Please design the front wall of the sensor head on our driverless truck's mast. It closes the space between two upright side plates 120 mm apart and is joined to both.

Take the top edge of the mast's front face as datum. The wall starts 20 mm forward and 30 mm below it. It ends 48 mm forward and 220 mm above it, under the plate that carries the lidar.

It holds two warning lamps, each 76 mm across with an M12 stud, 80 mm apart. They are centred 15 mm up and 32 mm forward, and aimed 15 degrees below level. It also holds a camera centred 120 mm up and 81 mm forward, aimed 56 degrees below level. The camera has two M4 screws 96 mm apart and a lead that needs a 20 mm passage. Nothing may stand more than 140 mm forward, lamps and camera aside. Quantity is 300 a year, indoor use.

Lamps and camera each need a flat at their own angle, so I fold one strip of 2 mm steel into facets and let the bends do the aiming. No brackets are needed. The blank is laser-cut with all its holes and takes five bends of 3 mm inner radius.

The lowest facet is 93 long, enough for a 76 mm lamp, and leans 15 degrees. After a short upright comes the camera's facet, 89 long and facing 56 degrees down. A 25 mm upright forms the nose 118 forward of the mast. From there the sheet runs back at a shallow slope and up to the lidar plate.

The strip is 120 wide, so it fits between the side plates and can be welded along both edges. The lamp studs get 12.5 holes. The camera gets its 20 mm passage and two 5.4 holes for self-clinching M4 nuts, so that its nuts needn't be held inside the head.

CAD program (FreeCAD, mm):

```python
"""Head front. z points up and -y forward; the top edge of the mast's front face lies at y = -180, z = 1450."""

import math

import FreeCAD as App
import Part
from FreeCAD import Vector

MAST_W = 120
HEAD_Z = 1420
HEAD_TOP = 1670
NOSE = [(-200, HEAD_Z), (-224, 1510), (-224, 1545), (-298, 1595), (-298, 1620), (-228, 1634), (-228, HEAD_TOP)]
SPOT_X = 40
CAMERA_SCREWS = 96
STUD_D = 12  # M12 x 1: the stud through which a warning lamp's lead leaves
CLINCH = {4: (5.4, 7.9), 5: (6.4, 8.7)}  # shank and body of self-clinching nuts


def outline(points, x):
    """A polygon in y and z; a third number rounds that corner."""
    corners = [Vector(x, p[0], p[1]) for p in points]
    bends = []
    for i, p in enumerate(corners):
        if len(points[i]) < 3:
            bends.append((p, None, p))
            continue
        r = points[i][2]
        a = (corners[i - 1] - p).normalize()
        b = (corners[(i + 1) % len(corners)] - p).normalize()
        half = a.getAngle(b) / 2
        start, end = p + a * (r / math.tan(half)), p + b * (r / math.tan(half))
        middle = p + (a + b).normalize() * (r / math.sin(half) - r)
        bends.append((start, middle, end))
    edges = []
    for (start, middle, end), following in zip(bends, bends[1:] + bends[:1]):
        if middle is not None:
            edges.append(Part.Arc(start, middle, end).toShape())
        edges.append(Part.LineSegment(end, following[0]).toShape())
    return Part.Face(Part.Wire(edges))


def folded(points, t, r, x):
    """The edge of a bent sheet: it lies to the left of the line through the points, with inner radius r."""
    line = [Vector(0, *p) for p in points]
    ways = [(b - a).normalize() for a, b in zip(line, line[1:])]
    near, far = [], []
    for p, a, b in zip(line, ways[:1] + ways, ways + ways[-1:]):
        q, turn = p + Vector(1, 0, 0).cross(a + b) * (t / (1 + a.dot(b))), a.cross(b).x
        radii = [(), ()] if abs(turn) < 1e-6 else [(r + t,), (r,)] if turn > 0 else [(r,), (r + t,)]
        near.append((p.y, p.z, *radii[0]))
        far.append((q.y, q.z, *radii[1]))
    return outline(near + far[::-1], x)


def on_nose(k):
    """The middle of the head's k-th front facet, and the way into the head."""
    a, b = Vector(0, *NOSE[k]), Vector(0, *NOSE[k + 1])
    return (a + b) * 0.5, (b - a).cross(Vector(1, 0, 0)).normalize()


def hole(k, x, r):
    """A cutter through the k-th front facet, x from its middle."""
    middle, inward = on_nose(k)
    return Part.makeCylinder(r, 6, middle + Vector(x, 0, 0) - inward * 3, inward)


HEAD_HALF = MAST_W / 2

part = folded(NOSE[::-1], 2, 3, -HEAD_HALF).extrude(Vector(MAST_W, 0, 0))
holes = [hole(2, 0, 10)]
for side in (-1, 1):
    holes.append(hole(0, side * SPOT_X, STUD_D / 2 + 0.25))
    holes.append(hole(2, side * CAMERA_SCREWS / 2, CLINCH[4][0] / 2))

result = part.cut(holes)
Part.show(result)
```
